The levelling head of a concrete screed hangs on three horizontal 20 mm pins, and each pin turns in one of these bosses. The boss sits on flat steel 23 mm from the pin's axis, between two lugs 101 mm apart: one on a wide plate, two on the end of a round bar, 42.8 mm across inside its bevel. It holds two bronze bushes, 26 mm outside and 40 mm long, and a 4 mm thick seal of the same diameter at each end; grease must reach both bushes. Drag on the head tries to tip the boss along the pin with 446 N m, and pushes it endwise with 1.5 kN. Wet concrete splashes it all day. With three in each machine, 360 are made a year.

Tipping is what matters here, and length resists it. The boss is 100 mm long, 1 mm less than the gap between the lugs. That holds two bushes, two seals and a 12 mm space between the bushes for grease, which enters at mid-length through a hole for an M8 nipple.

It is turned from 50.8 mm S355 bar, which leaves 12.4 mm of wall round the 26 mm bore. A flat milled 23 mm from the axis seats it for welding and still leaves 10 mm over the bore. On a bar's end the weld is shortest: the contact is 21.6 mm wide and 42.8 mm long, but the bar's round edge leaves its straight sides only 37 mm. Round it, with a 5 mm throat, the 446 N m and the endwise push, 23 mm away, cause about 75 MPa.

The bore is finished after welding, because the heat would pull it out of round and the bushes are a press fit.

The model, in build123d:

```python
"""Head boss. Long, so that its two bushes take the moment of the head's drag at 16 MPa. It is welded on by its flat, and greased between them. The pin's axis is drawn along z, and the flat faces +y."""

from build123d import *

HEAD_FORK = 101
EYE_W = 50.8
EYE_BUSH = (26, 40)
HEAD_BOSS_L = HEAD_FORK - 1
HEAD_BOSS_FLAT = 23
X = Vector(1, 0, 0)
CUT = Mode.SUBTRACT


def outline(*corners, mode=Mode.ADD):
    """A polygon; a corner (x, y, r) is rounded."""
    face = Face(Wire.make_polygon([corner[:2] for corner in corners]))
    for x, y, *radius in corners:
        if radius:
            face = face.fillet_2d(radius[0], [face.vertices().sort_by_distance((x, y, 0))[0]])
    add(face, mode=mode)


def block(x0, x1, y0, y1, z0, z1, r=0, mode=Mode.ADD):
    """A box between its limits, with all edges rounded by r."""
    box = Solid.make_box(x1 - x0, y1 - y0, z1 - z0, Plane((x0, y0, z0)))
    add(box.fillet(r, box.edges()) if r else box, mode=mode)


def boss(d, at, way, length, mode=Mode.ADD):
    add(Solid.make_cylinder(d / 2, length, Plane(at, z_dir=way)), mode=mode)


def drill(d, at, way, depth):
    boss(d, at, way, depth, CUT)


def turned(*profile, mode=Mode.ADD):
    """A solid of revolution about z through the points (diameter, z); a corner (diameter, z, r) is rounded."""
    with BuildSketch(Plane.XZ) as half:
        outline(*[(d / 2, *rest) for d, *rest in profile])
    revolve(half.sketch, Axis.Z, mode=mode)


def sleeve_profile(bore, d, length):
    return [(bore + 2, 0), (d - 2, 0), (d, 1), (d, length - 1), (d - 2, length), (bore + 2, length), (bore, length - 1), (bore, 1)]


def sleeve(bore, d, length):
    with BuildPart() as part:
        turned(*sleeve_profile(bore, d, length))
    return part.part


with BuildPart() as part:
    add(sleeve(EYE_BUSH[0], EYE_W, HEAD_BOSS_L))
    block(-EYE_W, EYE_W, HEAD_BOSS_FLAT, EYE_W, 0, HEAD_BOSS_L, mode=CUT)
    drill(8, (0, 0, HEAD_BOSS_L / 2), X, EYE_W)

result = part.part
```
